This piece gathers all the weight on a chair scale, from column and footplate, and passes it to a load cell. Datum: column axis and floor, y to the back. The column stands at z 155 with M8 threads at x ±20, y -25 and x ±11, y 33; a 4 mm cable rises through its middle, in a rubber grommet made for a 12 mm hole in a 4 mm wall. The cell's top is at z 105, with M8 threads at x ±15, y 55 and 74. Between them lies a fixed base, never to be touched: top at 128, a channel 74 mm wide with its floor at 112, open to the front, and a window at x ±34, y -8 to 86. A stop screw waits at y -93, z 113.7. The footplate's 33 mm knuckles turn on 8 mm pins at x ±93.5, y -171, z 65; with 500 N on the plate at y -280, each pin presses down with 1,490 N and each heel pushes up 1,240 N at y -149, z 61. The seat brings 2,943 N, up to 120 mm off axis. A 14 mm bubble level must show. Yearly: 3,000.

The column stands ahead of the cell's bolts and the footplate far ahead of both, so the collar is a beam before it is a cover. Two keels, 5 to 6 mm thick, run from front to back under the crown and end in a foot on the cell. Their lower edge at z 115 and the rim at 131 both keep about 3 mm from the base.

Such a shape at this volume is die cast, in A380, with 4 mm walls and its hollow open downwards. Only the foot is milled, since an uneven seat would strain the cell.

The screws to the cell go down through open wells in the crown; those to the column come up from below. At the front a yoke arches down to two forks, whose gaps leave about 0.5 mm on each side of a knuckle. A cross rib in each fork meets the heel and holds the plate level. The pin holes are drilled in line. The level sits in a pocket behind the column.

CAD program (CadQuery, mm):

```python
"""Collar."""

from math import hypot, radians, tan
import cadquery as cq

DRAFT = 2
CAST_WALL, CAST_RIB = 4, 3
CLEAR = {4: 4.5, 6: 6.6, 8: 9}
UP = (0, 0, 1)
SIDES = (-1, 1)
CHANNEL_FLOOR = 112
CABLE_HOLE = 12
CELL_H = 45
CELL_Y = 5
CELL_Z = 60
CELL_BOLT_X = 15
CELL_BOLT_Y = (50, 69)
LIVE_BOLTS = [(s * CELL_BOLT_X, CELL_Y + y) for s in SIDES for y in CELL_BOLT_Y]
LIVE_Y, CELL_TOP = CELL_Y + sum(CELL_BOLT_Y) / 2, CELL_Z + CELL_H
FRONT_STOP_Y = -93
COLLAR = [(52, -133, 14, 0), (69, -160, 20, 0), (69, -183, 2, 0), (118, -183, 2, 0), (118, -160, 12, 0), (55, -99, 16, 0), (57, -79, 6, 0),
          (80, -63, 6, 300), (50, 88, 24, 0), (18, 101, 30, 0)]
COLLAR_CROWN = [(-200, 45, 0), (-160, 90, 0), (-120, 128, -10), (-80, 148, -40), (-40, 153, -65), (0, 153, -70), (40, 153, -70), (80, 152, -70), (120, 149, -70)]
COLLAR_BOTTOM, COLLAR_SEAT, LIVE_SEAT, COLUMN_BOLT_SEAT = 131, 155, 142, 141
KEEL_X, KEEL_BEND, FOOT_X, FOOT_TOE, KEEL_Z = 30, -14, 22, 49, CHANNEL_FLOOR + 3
KEELS = [([(KEEL_X, -140), (KEEL_X, KEEL_BEND)], 5), ([(62, -108), (KEEL_X, -84)], 5.5), ([(KEEL_X, KEEL_BEND), *((FOOT_X, CELL_Y + y) for y in CELL_BOLT_Y)], 6)]
KEEL_EDGE = [(-150, 108), (-130, 108), (-103, KEEL_Z), (-10, KEEL_Z), (34, CELL_TOP + 3), (46, CELL_TOP - 1), (120, CELL_TOP - 1)]
KEEL_TIES = [(KEEL_X, FRONT_STOP_Y, 4.5), (KEEL_X, -54, 3.5), (FOOT_X, FOOT_TOE, 4.5)]  # half length, y, thickness
LEVEL_Y = 88
LEVEL_D = 14
LEVEL_Z = 147
HINGE_X = 93.5
HINGE_Y = -171
HINGE_Z = 65
FORK_W = 34
PIN_D = 8
PIN_HOLE = PIN_D + 0.1
HEEL_Y, HEEL_Z = -146, 61
YOKE_UNDERSIDE = [(-240, HINGE_Z), (-180, HINGE_Z), (-177, 59), (-171, 56), (-165, 57), (-160, HEEL_Z), (HEEL_Y + 2, HEEL_Z), (-96, 112), (-85, COLLAR_BOTTOM), (160, COLLAR_BOTTOM)]
YOKE_ARCH = [(38, 108), (68, 50)]
COLUMN = [(0, -37, 0, 90), (29, -32, 7, 170), (18, 42, 12, 0)]
PORTS = [(-20, -25), (20, -25), (-11, 33), (11, 33)]


def face_of(corners, inset=0):
    """A face with these corners, edges straight or bowed, less an inset all round."""
    path = cq.Workplane("XY").moveTo(*corners[0][:2])
    for a, b in zip(corners, corners[1:] + corners[:1]):
        path = path.radiusArc(b[:2], -a[3]) if a[3] else path.lineTo(*b[:2])
    face = cq.Face.makeFromWires(path.wire().val())
    for x, y, r, _ in corners:
        if r:
            corner = min(face.Vertices(), key=lambda v: (v.Center() - cq.Vector(x, y)).Length)
            face = face.fillet2D(r, [corner])
    if inset:
        face = cq.Face.makeFromWires(face.outerWire().offset2D(-inset, "arc")[0])
    return face


def whole(half):
    """Both halves of a symmetric outline."""
    left = [(-x, y, r, before[3]) for (x, y, r, _), before in zip(half, [(0, 0, 0, 0)] + half) if x]
    return half + left[::-1]


def rounded(length, width, r, x=0, y=0):
    return face_of([(x + s * length / 2, y + t * width / 2, r, 0) for s, t in ((1, -1), (1, 1), (-1, 1), (-1, -1))])


def drafted(face, z0, z1, draft=DRAFT, edge=0):
    """A prism that narrows from the face at z0 up to z1, where its edge is rounded."""
    base = face.moved(cq.Location(cq.Vector(0, 0, z0)))
    prism = cq.Workplane(obj=cq.Solid.extrudeLinear(base, cq.Vector(0, 0, z1 - z0), draft))
    return prism.faces(">Z").edges().fillet(edge) if edge else prism


def rib(a, b, tip, root, t=CAST_RIB, draft=1.5):
    """A rib from a to b, t thick at its tip."""
    a, b, foot = cq.Vector(*a), cq.Vector(*b), t / 2 + abs(root - tip) * tan(radians(draft))
    way = b - a
    section = [(-t / 2, tip), (t / 2, tip), (foot, root), (-foot, root)]
    plane = cq.Plane(origin=a, xDir=cq.Vector(UP).cross(way), normal=way)
    return cq.Workplane(plane).polyline(section).close().extrude(way.Length).val()


def boss(at, d, tip, root, draft=DRAFT):
    """A round boss or core pin, d across at its tip."""
    h = abs(root - tip)
    return cq.Solid.makeCone(d / 2, d / 2 + h * tan(radians(draft)), h, cq.Vector(*at, tip), cq.Vector(0, 0, root - tip))


def rod(at, way, d, length):
    return cq.Solid.makeCylinder(d / 2, length, cq.Vector(*at), cq.Vector(*way))


def under(line, across="x", floor=-400):
    """All below a line of (y, z) drawn across x, or of (x, z) drawn across y."""
    points = [*line, (line[-1][0], floor), (line[0][0], floor)]
    plane = cq.Workplane("YZ", origin=(-400, 0, 0)) if across == "x" else cq.Workplane("XZ", origin=(0, 400, 0))
    return plane.polyline(points).close().extrude(800)


def both_sides(line):
    return [(-x, z) for x, z in reversed(line)] + line


def mirrored(lines):
    return [[(s * x, y) for x, y in line] for line in lines for s in SIDES]


def surface(rows):
    """The height z(x, y) of a smooth surface through rows of (y, z on the centre line, rise at x = 200)."""
    curve = cq.Edge.makeSpline([cq.Vector(*r) for r in rows], parameters=[r[0] for r in rows])

    def height(x, y):
        point = curve.positionAt(y, mode="parameter")
        return point.y + point.z * (x / 200) ** 2

    return height


def sunk(height, wall):
    """The surface one wall below another."""
    return lambda x, y: height(x, y) - wall * hypot(1, height(x + 0.5, y) - height(x - 0.5, y), height(x, y + 0.5) - height(x, y - 0.5))


def below(height, half, y0, y1, floor=-250):
    """The solid under a surface."""
    sections = []
    for y in range(y0, y1 + 1, 20):
        top = [cq.Vector(half * k / 3, y, height(half * k / 3, y)) for k in range(-3, 4)]
        sides = cq.Wire.makePolygon([top[-1], cq.Vector(half, y, floor), cq.Vector(-half, y, floor), top[0]])
        sections.append(cq.Wire.assembleEdges([cq.Edge.makeSpline(top, parameters=list(range(7))), *sides.Edges()]))
    return cq.Solid.makeLoft(sections)


def under_collar():
    """All that lies below the collar, and the forks' gaps."""
    space = under(YOKE_UNDERSIDE).union(under(both_sides(YOKE_ARCH), "y"))
    for s in SIDES:
        space = space.union(drafted(rounded(FORK_W + 0.8, 40, 1.5, s * HINGE_X, HINGE_Y - 15), 50, 95, 1.2))
    return space


def group(solids):
    """Several solids on one workplane."""
    return cq.Workplane("XY").add(list(solids))


holes = True
stock = 0

crown = surface(COLLAR_CROWN)
hub_ribs = mirrored([((KEEL_X, -54), (85, -54)), ((44, 2), (85, 2)), ((FOOT_X, LIVE_Y), (85, LIVE_Y))])
ties = mirrored([(PORTS[3], LIVE_BOLTS[2]), (PORTS[1], PORTS[3])])
keels = [(a, b, t) for plan, t in KEELS for line in mirrored([plan]) for a, b in zip(line, line[1:])]
keels += [((0, -140), (0, -54), 4), ((0, 15), (0, FOOT_TOE), 5.5), *(((-x, y), (x, y), t) for x, y, t in KEEL_TIES)]
posts = [((0, 15), 7), ((0, FRONT_STOP_Y), 8), *(((s * KEEL_X, KEEL_BEND), 6.2) for s in SIDES), *((at, 15) for at in LIVE_BOLTS)]

frame = cq.Workplane("XY").union(group(rib(a, b, CELL_TOP - 2, 160, t, 1.05) for a, b, t in keels))
for at, d in posts:
    frame = frame.union(boss(at, d, CELL_TOP - 3, 161, 1.5))
frame = frame.cut(under(KEEL_EDGE)).cut(under([(-150, CELL_TOP - stock), (120, CELL_TOP - stock)]))

room = (
    drafted(face_of(whole(COLLAR), CAST_WALL - 0.5), 50, 160, 1.5)
    .intersect(below(sunk(crown, CAST_WALL + 0.5), 150, -200, 120))
    .cut(group([rib(a, b, COLLAR_BOTTOM - 2, 160, draft=2) for a, b in hub_ribs]
               + [rib((s * 44, -140), (s * 44, LIVE_Y), YOKE_ARCH[0][1] - 2, 160, 4, 1.2) for s in SIDES]))
    .cut(group(rib(a, b, COLUMN_BOLT_SEAT + 0.5, 160, 4, 3) for a, b in ties))
    .cut(group(rib((s * 58, -150), (s * 90, -122), HEEL_Z - 2, 135) for s in SIDES))
    .cut(group(rib((s * 58, HEEL_Y - 3), (s * 118, HEEL_Y - 3), HEEL_Z - 2, 135, 4.2, 1.2) for s in SIDES))
    .cut(group(boss((s * x, HEEL_Y), 4.5, HEEL_Z - 2, 135, 1.2) for s in SIDES for x in (66, 99)))
)

collar = (
    drafted(face_of(whole(COLLAR), -0.5), 50, 160, 1.5)
    .intersect(below(crown, 150, -200, 120))
    .faces(">Z").edges().fillet(2)
    .union(drafted(face_of(whole(COLUMN), -5), COLLAR_SEAT - 6, COLLAR_SEAT, 15, 1))
    .union(boss((0, LEVEL_Y), LEVEL_D + 5, COLLAR_SEAT, LEVEL_Z, 5))
    .cut(room)
    .cut(under_collar())
    .union(frame.intersect(drafted(face_of(whole(COLLAR), 1.5), 50, 160, 1.5)).intersect(below(sunk(crown, 2.5), 150, -200, 120)))
    .union(group(boss(at, 20, LIVE_SEAT - 4, 149, 3) for at in LIVE_BOLTS))
    .union(group([boss(at, 16.5, COLUMN_BOLT_SEAT, 151, 2) for at in PORTS] + [boss((0, LEVEL_Y), LEVEL_D + 4, LEVEL_Z - 3, 149, 5)]))
    .cut(group([boss(at, 14, LIVE_SEAT, 156, 3) for at in LIVE_BOLTS] + [boss((0, PORTS[3][1]), 5, 144, 156, 5)]))
    .cut(group([boss((0, LEVEL_Y), LEVEL_D + 0.2, LEVEL_Z, 156, 3), boss((0, 0), CABLE_HOLE + 5, COLLAR_SEAT - CAST_WALL, 146, 10)]))
    .cut(group(boss(at, CLEAR[8] + 0.2, COLUMN_BOLT_SEAT, COLLAR_SEAT, 2.5) for at in PORTS))
)
if holes:
    collar = (
        collar.cut(group(rod((*at, CELL_TOP), UP, CLEAR[8], 50) for at in LIVE_BOLTS))
        .cut(rod((0, 0, 140), UP, CABLE_HOLE, 20))
        .cut(rod((-130, HINGE_Y, HINGE_Z), (1, 0, 0), PIN_HOLE, 260))
    )

result = collar
```
